Mount a 150 W servo motor inside a robot's elbow so that its belt can be fitted and tensioned.

Datum: the driven pulley's axis, running forward (x), with y to the left and z up.
- Motor axis at y = −12, z = 33; mounting face at x = 111, shaft forward. Pilot 30 mm; two M3 holes on 45 mm, at 45° and 225°.
- The belt's near edge is at x = 122.
- Ledge at z = 18, ending at x = 108, with M4 threads at (84, 23) and (98, 23). A 2 mm shim lies on it, and comes out while the belt goes on.
- Two 4 mm pins, m6, stand 4.5 mm out of the ledge at x = 91, y = 18 and 29.
- The belt needs 0.6 mm of trim in centre distance either way.
- The shafts must stay parallel within 0.1°.
- Peak motor torque 0.9 Nm, on a pulley of 11.5 mm pitch radius.
- The motor's heat leaves mainly through this mount.
- 200 a year.

Heat settles the material. A thin steel plate would carry the belt's pull of 0.9 / 0.0115 = 78 N, but conducts poorly. This is an L milled from 6061 bar, with a 6 mm upright and a 9 mm foot, left bare for contact.

The upright widens from a ring round the motor's pilot, over its two screws, down into the foot. It ends at x = 117, clear of the belt. The foot stands beside the motor, 20 mm wide, and runs 34 mm back from the motor's face.

With the shim out the motor drops 2 mm, which slackens the belt by 1.9 mm. Slots then let the foot slide 2 mm either way in y. The motor stands at 110° round the pulley, so that changes the centre distance by 2 × cos 70° = 0.7 mm, a fine trim.

A groove under the foot, 4.02 mm wide with a tolerance of +0 and −0.007 mm, slides on both pins. At m6 they are 4.004 to 4.012 mm thick, so they always enter, and the play is at most 0.016 mm over the 11 mm between them. That is 0.08°, and keeps the shafts parallel.

The model, in build123d:

```python
"""A4 motor bracket."""

import math
from collections import namedtuple
from build123d import *

SLIP = 0.04
LIGHT_FIT = 0.01
CLEAR = {3: 3.4, 4: 4.5, 5: 5.5, 6: 6.6, 8: 9, 10: 11}
WAY = {"+X": (1, 0, 0), "-X": (-1, 0, 0), "+Y": (0, 1, 0), "-Y": (0, -1, 0), "+Z": (0, 0, 1), "-Z": (0, 0, -1)}


def ring(pcd, count, first=0, centre=(0, 0)):
    return [(centre[0] + pcd / 2 * math.cos(a), centre[1] + pcd / 2 * math.sin(a)) for a in (math.radians(first + 360 * k / count) for k in range(count))]


def plane(way, level=0, point=(0, 0)):
    """The plane that looks along way, at that level of its axis; point holds the other two coordinates."""
    origin = list(point)
    origin.insert("XYZ".index(way[1]), level)
    return Plane(tuple(origin), x_dir=(0, 1, 0) if "X" in way else (1, 0, 0), z_dir=WAY[way])


def place(way, level=0, point=(0, 0), turn=0):
    return plane(way, level, point).location * Rot(0, 0, turn)


def facing(way, level, points):
    """A pattern of holes or screws on a face that looks along way."""
    return [place(way, level, p) for p in points]


def raised(places, by):
    return [at * Pos(0, 0, by) for at in places]


Motor = namedtuple("Motor", "square corners flange pcd screw holes pilot spigot shaft reach key end stator brake resolver lead box")
SMALL_MOTOR = Motor(40, 54, 5, 45, 3, 2, 30, 2.5, 8, 18, (2, 10), 3, (38, 46), (36, 22), (30, 14), 5, None)
Teeth = namedtuple("Teeth", "pitch land back depth root tip flange hub screw")
HTD3 = Teeth(3, 0.38, 0.8, 1.28, 0.91, 0.3, 0.8, (16, 10), 4)
Belt = namedtuple("Belt", "form width teeth driven driver")  # teeth of the belt and of its two pulleys
A4_BELT = Belt(HTD3, 6, 56, 40, 24)


def pitch_r(form, teeth):
    return teeth * form.pitch / (2 * math.pi)


def centres(belt):
    """The distance between the pulleys at which the belt is taut."""
    r1, r2 = pitch_r(belt.form, belt.driven), pitch_r(belt.form, belt.driver)
    free = belt.teeth * belt.form.pitch - math.pi * (r1 + r2)
    return (free + math.sqrt(free**2 - 8 * (r1 - r2) ** 2)) / 4


SLIDE = 2
A4_MOTOR_X = 111
A4_MOTOR_ANGLE = 110
A4_MOTOR_AT = ring(2 * centres(A4_BELT), 1, A4_MOTOR_ANGLE)[0]
A4_MOTOR = place("+X", A4_MOTOR_X, A4_MOTOR_AT, 180)
LEDGE_Z = 18
SHIM_T = 2
BRACKET_T, BRACKET_FOOT = 6, (77, 12, 32, 9)  # the upright; the foot's end in x, its sides in y, its thickness
LEDGE_SCREWS = facing("+Z", LEDGE_Z, [(98, 23), (84, 23)])
GUIDE_X, GUIDE_PIN, GUIDE_OUT = 91, (4, 10), 4.5  # two pins stand so far out of the ledge; a groove under the foot slides on them, and keeps the shafts parallel within 0.1 degree
DOWN = (Align.CENTER, Align.CENTER, Align.MAX)
CUT = Mode.SUBTRACT


def block(x=(-600, 600), y=(-600, 600), z=(-600, 600)):
    """All that lies between the given limits."""
    return Solid.make_box(x[1] - x[0], y[1] - y[0], z[1] - z[0], Plane((x[0], y[0], z[0])))


def drilled(places, d, depth, above=0):
    """Cuts plain holes, or threads that go right through."""
    with Locations(raised(places, above)):
        Cylinder(d / 2, depth + above, align=DOWN, mode=CUT)


def slotted(places, m, travel, turn=0):
    """Cuts slots through a plate, in which screws slide either way."""
    for at in places:
        with BuildSketch(Plane(at)) as slot:
            SlotCenterToCenter(2 * travel, CLEAR[m], rotation=turn)
        extrude(slot.sketch, amount=10, both=True, mode=CUT)


def motor_holes(motor, at=Location(), count=None):
    """The screw holes in a motor's face."""
    return [at * Pos(*p) for p in ring(motor.pcd, count or motor.holes, 45)]


def guide_groove():
    half = GUIDE_PIN[0] / 2 + LIGHT_FIT
    return block((GUIDE_X - half, GUIDE_X + half), (BRACKET_FOOT[1] - 3, BRACKET_FOOT[2] + 3), (LEDGE_Z, LEDGE_Z + SHIM_T + GUIDE_OUT + 0.2))


(end, left, right, t), sole = BRACKET_FOOT, LEDGE_Z + SHIM_T
with BuildPart() as bracket:
    with BuildSketch(plane("+X", A4_MOTOR_X)):
        with Locations(A4_MOTOR_AT):
            Circle(SMALL_MOTOR.pilot / 2 + 4)
        with Locations(ring(SMALL_MOTOR.pcd, 2, 45, A4_MOTOR_AT)):
            Circle(4.5)
        with Locations(((left + right) / 2, sole + t / 2)):
            Rectangle(right - left, t)
        make_hull()
        with Locations(A4_MOTOR_AT):
            Circle(SMALL_MOTOR.pilot / 2 + SLIP, mode=CUT)
    extrude(amount=BRACKET_T)
    add(block((end, A4_MOTOR_X), (left, right), (sole, sole + t)))
    add(guide_groove(), mode=CUT)
    slotted(raised(LEDGE_SCREWS, SHIM_T), 4, SLIDE, 90)
    drilled(motor_holes(SMALL_MOTOR, A4_MOTOR), SMALL_MOTOR.screw, 0, BRACKET_T)

result = bracket.part
```
